A robot arm has two belt-driven joints, shoulder and elbow, whose motors share one flange size. One design of mounting should serve both, so 1,600 are needed a year.

From the motor's axis, x forward and y up:

- Each motor has a 60 mm square flange, a 50 mm pilot and four M4 clearance holes on a 70 mm circle at 45°. It passes through a 63.6 mm square window in the casting, and its screws enter from behind.
- The casting offers three M4 threads at (42, 24), (−3, 43) and (42, −14), on a milled face round the window. These screws are driven from the front.
- The belt leaves at 50° above x on the shoulder and at 81° on the elbow.
- The motor must shift by about 1 mm either way to tension the belt, which pulls with up to 400 N.
- The space is closed and dry.

The two belts run at 50° and 81°, and a slot need not point exactly along its belt. I set all slots at 65°, which is 15° or 16° off either one. The take-up loses only 4% (cos 16° = 0.96), and one plate fits both joints.

It is laser-cut from 4 mm S235, tapped and zinc plated. The motor's screws arrive from behind, so the plate carries four M4 threads, one diameter deep. The bore is 50.4 mm for the pilot.

The three slots are 4.5 mm wide with 2 mm between end centres, each centred on a thread in the casting. The outline reaches out to those three points with 8 mm radii and stays close to the motor on the other sides. Three M4 at about 3 kN and a coefficient of 0.15 hold 450 N each by friction. The belt pulls through the motor's axis, on the elbow 24 mm to one side of the screws' middle, so it also twists the plate. The top screw there carries the most: 133 N as its third of the pull and 124 N from the twist, together about 250 N. That leaves a margin of 1.8 against slipping.

CAD program (build123d, mm):

```python
"""Arm motor plate."""

from collections import namedtuple
from math import acos, atan2, cos, degrees, hypot, radians, sin
from build123d import *

CLEAR = {3: 3.4, 4: 4.5, 5: 5.5, 6: 6.6, 8: 9, 10: 11}  # ISO 273 medium
Ring = namedtuple("Ring", "pcd count m reach", defaults=(1000,))
Motor = namedtuple("Motor", "name square length flange pilot bolts shaft reach grams")
MOTOR_60 = Motor("400 W, 1.27 N m, 60 square", 60, 111, 6, 50, Ring(70, 4, 4), 14, 28, (820, 280, 330, 70))
Plate = namedtuple("Plate", "motor outline slots slant thick m")
NARROWEST_SLOT = 3.6
ARM_PLATE = Plate(MOTOR_60, [(42, 24, 8), (-3, 43, 8), (-24, 24, 7), (-24, -24, 7), (24, -24, 7), (42, -14, 8)], [(42, 24), (-3, 43), (42, -14)], 65, 4, 4)


def polar(r, angle, x=0, y=0):
    return (x + r * cos(radians(angle)), y + r * sin(radians(angle)))


def bolt_circle(plane, ring, z=0):
    """The holes of a bolt ring, half a step off the plane's x."""
    spots = [polar(ring.pcd / 2, (k + 0.5) * 360 / ring.count) for k in range(ring.count)]
    return [plane.from_local_coords((x, y, z)) for x, y in spots if max(abs(x), abs(y)) < ring.reach]


def arcs(shape, inset=0):
    """An outline's arcs as (x, y, radius, start angle, sweep)."""
    normals = [degrees(atan2(b[1] - a[1], b[0] - a[0]) - acos((a[2] - b[2]) / hypot(b[0] - a[0], b[1] - a[1]))) for a, b in zip(shape, shape[1:] + shape[:1])]
    return [(x, y, r - inset, normals[k - 1], (normals[k] - normals[k - 1]) % 360 - 360 * (r < 0)) for k, (x, y, r) in enumerate(shape)]


def outline(shape, inset=0):
    bows = [[polar(r, start + sweep * t, x, y) for t in (0, 0.5, 1)] for x, y, r, start, sweep in arcs(shape, inset)]
    return Face(Wire([edge for a, b in zip(bows, bows[1:] + bows[:1]) for edge in (Edge.make_three_point_arc(*a), Edge.make_line(a[2], b[0]))]))


PLAN = Plane.XY


def flat(shape, thick, round_holes, slots=(), slant=0, slot_width=0, window=None):
    """A plate with round holes (x, y, diameter), tensioning slots and a window."""
    with BuildPart() as plate:
        with BuildSketch():
            add(outline(shape))
            if window:
                add(outline(window), mode=Mode.SUBTRACT)
            for x, y, d in round_holes:
                with Locations((x, y)):
                    Circle(d / 2, mode=Mode.SUBTRACT)
            for slot in slots:
                with Locations(slot):
                    SlotCenterToCenter(2, slot_width, rotation=slant, mode=Mode.SUBTRACT)
        extrude(amount=thick)
    return plate.part


def motor_threads(plate):
    return [(p.X, p.Y, plate.motor.bolts.m) for p in bolt_circle(PLAN, plate.motor.bolts)]


plate = ARM_PLATE
more = ()

result = flat(plate.outline, plate.thick, [(0, 0, plate.motor.pilot + 0.4), *motor_threads(plate), *more], plate.slots, plate.slant, max(CLEAR[plate.m], NARROWEST_SLOT))
```
